I need the running surface for a wheel's shaft seal on a floor-cleaning robot. The axle is 20 mm and turns at 120 rpm. Taking the outer face of the outboard bearing as zero, the wheel's hub starts at 12.5 mm, and your part fills that space. The wheel's M8 end screw clamps hub, part and bearing inner ring together with up to about 10 kN. The seal is a standard 25 × 38 × 7, sitting from 2 to 9 mm. Dirty water and detergent reach it from the wheel's side. When the surface is worn, a mechanic should be able to change it with only the wheel and its key off, leaving the seal in its housing. We need 400 a year.

The seal sets the outside at 25 mm and the gap sets the length at 12.5 mm. What is left to decide is the material, the fit and the ends.

It is turned from stainless 303, which cuts cleanly and doesn't rust under the lip. The finish cut leaves a fine spiral, which would pump dirty water under the lip in one direction of turning. So the outside is then polished with abrasive cloth, held still along the axis, until no spiral is left and the surface is at Ra 0.2 to 0.8 µm. At 120 rpm the surface moves at only π × 0.025 × 2 = 0.16 m/s, so I leave it unhardened and accept that it is a wearing part.

The bore is 20.1 mm, so it slides over the axle by hand. The end that goes in first narrows to 23.6 mm over 2 mm, and its front edge is rounded by 0.3 mm. It enters the fitted seal from outside, and the free lip of a 25 mm seal measures only about 23.5 to 24 mm, so a sharp edge of 24.2 mm would meet the lip and could cut it. The rounding starts at 23.17 mm, so even the tightest lip meets only the rounding or the slope. That end is also the weakest ring, as the bearing's own rounded corner, up to 1 mm wide, may leave it no support inside 22 mm. The flat face ends where the rounding starts, and 10 kN on π/4 × (23.17² − 22²) = 41.5 mm² gives about 240 MPa. That is more than the 190 MPa at which soft 303 may yield, so the sleeve is turned from cold-drawn 303 bar with a yield strength of at least 350 MPa. Both faces are square, as they carry the clamping force to the bearing.

The part in build123d (millimetres):

```python
"""Seal sleeve, of cold-drawn 303 bar with a yield strength of at least 350 MPa."""

from build123d import *

HUB_FROM = 45
AXLE_D = 20
COLLAR_D = 25
LEAD_IN_D, LEAD_IN, LEAD_IN_R = 23.6, 2, 0.3  # enters the fitted seal, whose free lip measures 23.5 to 24
BEARING_WIDE = 12
BEARING_GAP = 6
BEARING_AT = 2.5
BEARINGS_END = BEARING_AT + 2 * BEARING_WIDE + BEARING_GAP


def outline(points, radius=0.0):
    """A polygon with rounded corners; a third number gives a corner a radius of its own."""
    with BuildSketch() as sketch:
        corners = [p[:2] for p in points]
        clockwise = sum(a[0] * b[1] - a[1] * b[0] for a, b in zip(corners, corners[1:] + corners[:1])) < 0
        Polygon(*(corners[::-1] if clockwise else corners), align=None)
        for x, y, r in ((*p, radius)[:3] for p in points):
            if r:
                fillet(sketch.vertices().sort_by_distance((x, y, 0))[0], r)
    return sketch.sketch


def turned(*profile):
    """Revolves (diameter, z) corners about z, into the part at hand; a third number rounds a corner."""
    revolve(Plane.XZ * outline([(d / 2, z, *radius) for d, z, *radius in profile]), Axis.Z)


long = HUB_FROM - BEARINGS_END
with BuildPart() as sleeve:
    turned((AXLE_D + 0.1, 0), (LEAD_IN_D, 0, LEAD_IN_R), (COLLAR_D, LEAD_IN), (COLLAR_D, long), (AXLE_D + 0.1, long))

result = sleeve.part
```
